Two 1.7 mm wires run from plugs across a gearbox floor, under turning gears. Keep wires and plugs out of the teeth.

Positions are (x, y) from the screw's axis, with x to the left and y up as seen from the lid; heights are from the floor. The room is 40 mm wide, with 6.8 mm bosses at (±18.5, −11), (−18.5, −17) and (±15, 15.5); its lid closes at 20.5. At (0, 0) a 24 mm bearing rises to 3.3 from a recess 27.6 wide and 0.7 deep. Gears begin at 3.0; the one over the bearing is 34.6 mm wide. A 7.4 mm pinion stands at (0, −36.5) and a 6.4 mm boss at (−9.7, −29), under a 19.1 mm wheel. At (4, −20.8) an 8.4 mm boss lies under an 11 mm pinion and a 26 mm wheel. The plugs, 4.2 x 2.6, stand at (±7.5, −46.5); a round one, 4 mm thick and 18 long, lies along x at (0, −44.2), 15.8 up.

The piece goes in over the wires, before all gears but the 7.4 mm pinion. Grease; −20 to 60 °C; only the wires' spring. 50,000 a year.

One moulding can do both jobs: a deck over the wires and a fence beside the plugs. PA6-GF30 stands grease and is stiff enough at 0.9 mm, which fits between wires and gears with some clearance.

The deck's underside is 1.8 mm above the floor, so the 1.7 mm wires lie free. Small feet hold that gap. Holes of 8, 7.6 and 12 mm clear the motor pinion, the first boss and the 11 mm pinion. A skirt of 25.2 mm bore surrounds the bearing and reaches into its recess, so no wire can creep under it.

The fence is 1.2 mm thick, and up to 1.7 on the short slant from the pinion to the wheel. It runs past the motor pinion, then follows the 26 mm wheel with 0.8 mm of clearance. Fence and two posts end 0.2 mm under the lid, which holds the guard down without screws. Everything stands along one direction with slight draft, so a plain two-part mould makes it.

The model, in CadQuery:

```python
"""Wire guard. A deck that shuts the wires in against the body's floor, and a fence that keeps the plugs from the gears. The cover holds it down by fence and posts.
z runs down into the floor, which lies at z = 5, so a height over the floor is 5 - z. Seen from the lid with y up, x runs to the left."""

import math
import cadquery as cq

BOX_W, BOX_TOP, BOX_R, BOX_WALL = 45, 21.5, 20, 2.5
MOTOR_AT = (0, -36.5)
BOX_BOTTOM = MOTOR_AT[1] - BOX_R
DRAFT = 1
FLOOR_Z = 5  # the body's inner floor
COVER_FLOOR = -15.5
SIDE_SCREWS = [(-18.5, -11), (18.5, -11)]
TOP_SCREWS = [(-15, 15.5), (15, 15.5)]
SCREW_BOSS_R = 3.4
DOWELS = [(-18.5, -17), (14.5, -46.5)]
DECK_BACK, DECK_FRONT, GUARD_PLAY, GUARD_TOP = 2.3, 3.2, 0.3, COVER_FLOOR + 0.2  # the wires lie between the deck and the body's floor
SKIRT_BORE, SKIRT_D, FENCE_T, FENCE_Y, FENCE_R, FENCE_END, FENCE_ARC = 25.2, 27.2, 1.2, -41.5, 14.4, -17.5, (-78, -14)
POSTS, POST_D, FEET = [(-18.1, 6.5), (18.1, 6.5)], 2, [(-16, -39), (6.5, -31), (17.5, -21)]
STAGE_1, STAGE_2, STAGE_3 = (0.5, 12, 37), (0.6, 11, 42), (0.8, 11, 42)
FIRST_ANGLE = 142  # where the first spindle stands, seen from the motor
WHEEL_FRONT = 1.5
THRUST_H = 4
END_PLAY = 0.2  # between the bearing and the gear above it
WEB_BACK = WHEEL_FRONT + END_PLAY + THRUST_H


def polar(radius, degrees, about=(0, 0)):
    return about[0] + radius * math.cos(math.radians(degrees)), about[1] + radius * math.sin(math.radians(degrees))


def bearing_to(a, b):
    return math.degrees(math.atan2(b[1] - a[1], b[0] - a[0]))


def centres(stage):
    return stage[0] * (stage[1] + stage[2]) / 2


def lean(height, degrees):
    return height * math.tan(math.radians(degrees))


FIRST_AT = polar(centres(STAGE_1), FIRST_ANGLE, MOTOR_AT)
FIRST_OFF = math.hypot(*FIRST_AT)
SECOND_AT = polar(centres(STAGE_3), bearing_to((0, 0), FIRST_AT) + math.degrees(math.acos(
    (FIRST_OFF**2 + centres(STAGE_3) ** 2 - centres(STAGE_2) ** 2) / (2 * FIRST_OFF * centres(STAGE_3)))))


def drafted(d, z0, z1, degrees, at=(0, 0)):
    """A boss or core pin that is d across at z0 and narrows toward z1; a negative angle widens it."""
    height = abs(z1 - z0)
    return cq.Workplane(obj=cq.Solid.makeCone(
        d / 2, d / 2 - lean(height, degrees), height, cq.Vector(at[0], at[1], z0), cq.Vector(0, 0, math.copysign(1, z1 - z0))))


def fence_line(offset):
    """The fence in plan, between the gears and the plugs: past the motor pinion, then round the second wheel. offset is toward the plugs."""
    arc = [polar(FENCE_R + offset, angle, SECOND_AT) for angle in (FENCE_ARC[0], sum(FENCE_ARC) / 2, FENCE_ARC[1])]
    knee = (arc[0][0] - 1.5 + offset, FENCE_Y - offset)
    return [(FENCE_END, FENCE_Y - offset), knee, (arc[0][0] + offset, arc[0][1] + 0.2 * offset)], arc[1:]


def fence_cone(offset, degrees):
    """The full cone that carries the fence's curved face."""
    straight, arc = fence_line(offset)
    edge = cq.Edge.makeThreePointArc(*[cq.Vector(*point) for point in (straight[-1], *arc)])
    centre = edge.arcCenter()
    return drafted(2 * edge.radius(), DECK_BACK, GUARD_TOP, degrees, (centre.x, centre.y))


def fence_block(points):
    """A convex piece of the fence, narrowing away from the deck."""
    return (
        cq.Workplane("XY", origin=(0, 0, DECK_BACK))
        .polyline(points).close()
        .extrude(GUARD_TOP - DECK_BACK, taper=0.5)
    )


def beyond(a, b):
    """A point on the line from a to b, half its length past b."""
    return b[0] + (b[0] - a[0]) / 2, b[1] + (b[1] - a[1]) / 2


# The deck fills the gear room at the seam, between the bosses of screws and dowels.
back = cq.Workplane("XY", origin=(0, 0, DECK_BACK))
deck_t = DECK_FRONT - DECK_BACK
inset = BOX_WALL + GUARD_PLAY
top, bottom = BOX_TOP - inset, BOX_BOTTOM + inset
r, reach = SCREW_BOSS_R + GUARD_PLAY, 12

deck = (
    back.center(0, (top + bottom) / 2)
    .rect(BOX_W - 2 * inset, top - bottom)
    .extrude(deck_t)
    .edges("|Z and <Y").fillet(BOX_R - inset)
)
side_boss = (
    back.center(SIDE_SCREWS[1][0] + reach / 2, SIDE_SCREWS[1][1])
    .slot2D(reach + 2 * r, 2 * r)
    .extrude(deck_t)
)
top_bosses = (
    back.pushPoints([(x + math.copysign(reach / 2, x), y + reach / 2) for x, y in TOP_SCREWS])
    .rect(reach + 2 * r, reach + 2 * r)
    .extrude(deck_t)
    .edges("|Z").fillet(r)
)
dowel_boss = (
    back.center(SIDE_SCREWS[0][0] - reach / 2, (SIDE_SCREWS[0][1] + DOWELS[0][1]) / 2)
    .rect(reach + 2 * r, SIDE_SCREWS[0][1] - DOWELS[0][1] + 2 * r)
    .extrude(deck_t)
    .edges("|Z").fillet(r)
)
straight, arc = fence_line(FENCE_T / 2 + 0.3)
plug_room = (
    back.moveTo(*straight[-1])
    .threePointArc(*arc)
    .polyline(
        [(BOX_W, arc[-1][1]), (BOX_W, BOX_BOTTOM), (-BOX_W, BOX_BOTTOM), (-BOX_W, straight[0][1]), straight[1]],
        includeCurrent=True,
    )
    .close()
    .extrude(deck_t)
)
deck = deck.cut(side_boss).cut(top_bosses).cut(dowel_boss).cut(plug_room)
for at, d in (((0, 0), SKIRT_BORE), (FIRST_AT, 7.6), (SECOND_AT, 12), (MOTOR_AT, 8)):
    deck = deck.cut(back.center(*at).circle(d / 2).extrude(deck_t))

# The fence: a straight run, a leg up to the second wheel, and a bend round it.
(gear_end, gear_knee, gear_turn), _ = fence_line(-FENCE_T / 2)
(plug_end, plug_knee, plug_turn), _ = fence_line(FENCE_T / 2)
middle = (gear_knee[0] + plug_knee[0]) / 2
heel = gear_knee[0] - FENCE_T * (gear_turn[0] - gear_knee[0]) / (gear_turn[1] - gear_knee[1])

run = fence_block([plug_end, (middle, plug_end[1]), (middle, gear_end[1]), gear_end])
leg = fence_block([(heel, plug_knee[1]), plug_knee, beyond(plug_knee, plug_turn), beyond(gear_knee, gear_turn)])
bend = fence_block([SECOND_AT, *[polar(2 * FENCE_R, angle, SECOND_AT) for angle in FENCE_ARC]])
fence = (
    bend.intersect(fence_cone(FENCE_T / 2, 0.5))
    .union(leg)
    .cut(fence_cone(-FENCE_T / 2, -0.5))
    .union(run)
)

skirt = (
    cq.Workplane("XZ")
    .polyline([(SKIRT_BORE / 2, DECK_FRONT), (SKIRT_D / 2, DECK_FRONT), (SKIRT_D / 2 - 0.05, WEB_BACK), (SKIRT_BORE / 2 + 0.05, WEB_BACK)])
    .close()
    .revolve(360, (0, 0, 0), (0, 1, 0))
)

guard = deck.union(fence).union(skirt)
for at in POSTS:
    guard = guard.union(drafted(POST_D, DECK_BACK, GUARD_TOP, 0.5, at))
for at in POSTS + FEET:
    guard = guard.union(drafted(POST_D, DECK_FRONT, FLOOR_Z, DRAFT, at))

result = guard
```
